Your part is the rear wheel's hub on a small combat robot: it carries the tyre, and is driven by a belt pulley pressed into it.

All positions are measured along the axle, outward from the frame rail.
- The pulley's face is at 8.4. From it stands a hexagonal key, 14.08 across flats and 4 long, with a 7.92 bore.
- The belt runs up to 8.25 and has no flange on your side. Its back lies at radius 13.7.
- The outer bearing is a bronze bush, 6 × 8 × 6 with a flange of 11 × 1. Its flange seats at 15.7, and its body also enters the pulley's key.
- The axle's head is 10 across and fills 17.2 to 21.7. It must not stand out of the wheel.
- The tyre is soft rubber: bore 28, 15.5 wide, 32.8 outside when fitted.

The peak torque is 0.67 N m. The tyre must not walk off sideways. Yearly need: four.

Two neighbours shape this hub: a soft tyre that wants to creep, and an axle head that must hide. I sinter it in PA12, which takes knocks and forms the dished section in one piece. The bush's seat is reamed.

The rim is 29.5 across, which stretches the tyre by 5 %. A lip 0.8 high at each end stops it from walking. The inner lip is 31.1 across, so its face stands 1.8 above the belt's back and serves as the pulley's missing flange.

The hexagon socket is 14.0 across flats, 0.08 less than the key, and 4.2 deep, so the faces meet before the key bottoms. Behind it the bush has 3.1 mm of seat; the rest of its body sits in the key and lines the two parts up.

The outside is dished down to the bush's flange. The rim ends at 25.5, so the axle's head lies 3.8 inside. Three curved slots, 6.3 deep from the inner face, take out mass.

CAD program (FreeCAD, mm):

```python
"""Rear hub."""

import math

import FreeCAD as App
import Part
from FreeCAD import Vector

FIT = 0.2
PRESS = 0.08
REAR_RIM_D = 29.5
RIM_LIP = 0.8
REAR_TYRE_W = (9.2, 24.7)
REAR_SHOULDER = 16
WASHER_T = 1.2
OUTER_PLAY = 0.5
BUSH_D = 8
BUSH_FLANGE_T = 1
BUSH_SEAT_R = (BUSH_D - PRESS) / 2
PULLEY_W = (2.1, 8.4)
KEY_AF, KEY_L = 14, 4


def polar(radius, angle, z=0):
    """The point at a radius and an angle in degrees about z."""
    a = math.radians(angle)
    return Vector(radius * math.cos(a), radius * math.sin(a), z)


def turned(points):
    """A solid of revolution about z through (radius, z)."""
    corners = [Vector(x, 0, z) for x, z in points]
    face = Part.Face(Part.makePolygon(corners + corners[:1]))
    return face.revolve(Vector(0, 0, 0), Vector(0, 0, 1), 360)


def kidneys(inner, outer, start, span, z, height):
    """Three lightening slots."""
    mid, end_r = (inner + outer) / 2, (outer - inner) / 2
    slots = []
    for k in range(3):
        centre = start + 120 * k
        a, b = centre - span / 2, centre + span / 2
        edges = [
            Part.Arc(polar(outer, a, z), polar(outer, centre, z), polar(outer, b, z)).toShape(),
            Part.Arc(polar(outer, b, z), polar(mid, b, z) + polar(end_r, b + 90), polar(inner, b, z)).toShape(),
            Part.Arc(polar(inner, b, z), polar(inner, centre, z), polar(inner, a, z)).toShape(),
            Part.Arc(polar(inner, a, z), polar(mid, a, z) + polar(end_r, a - 90), polar(outer, a, z)).toShape(),
        ]
        slots.append(Part.Face(Part.Wire(edges)).extrude(Vector(0, 0, height)))
    return slots


rim_d = REAR_RIM_D
start = PULLEY_W[1]
tyre = REAR_TYRE_W
shoulder = REAR_SHOULDER

r, floor = rim_d / 2, WASHER_T + shoulder - OUTER_PLAY - BUSH_FLANGE_T
lip, end = r + RIM_LIP, tyre[1] + RIM_LIP
hub = turned([(BUSH_SEAT_R, start), (lip, start), (lip, tyre[0]), (r, tyre[0]), (r, tyre[1]), (lip, tyre[1]), (lip, end - 0.3), (lip - 0.3, end),
              (r - 1.5, end), (r - 4, floor + 2), (6.5, floor), (BUSH_SEAT_R, floor)])

key_r = KEY_AF / 2 / math.cos(math.radians(30))
corners = [polar(key_r, 60 * k, start) for k in range(6)]
key = Part.Face(Part.makePolygon(corners + corners[:1])).extrude(Vector(0, 0, KEY_L + FIT))
hub = hub.cut(key)
for slot in kidneys(KEY_AF / 2 + 3, r - 2, 30, 75, start, floor - start - 1):
    hub = hub.cut(slot)

result = hub
Part.show(result)
```
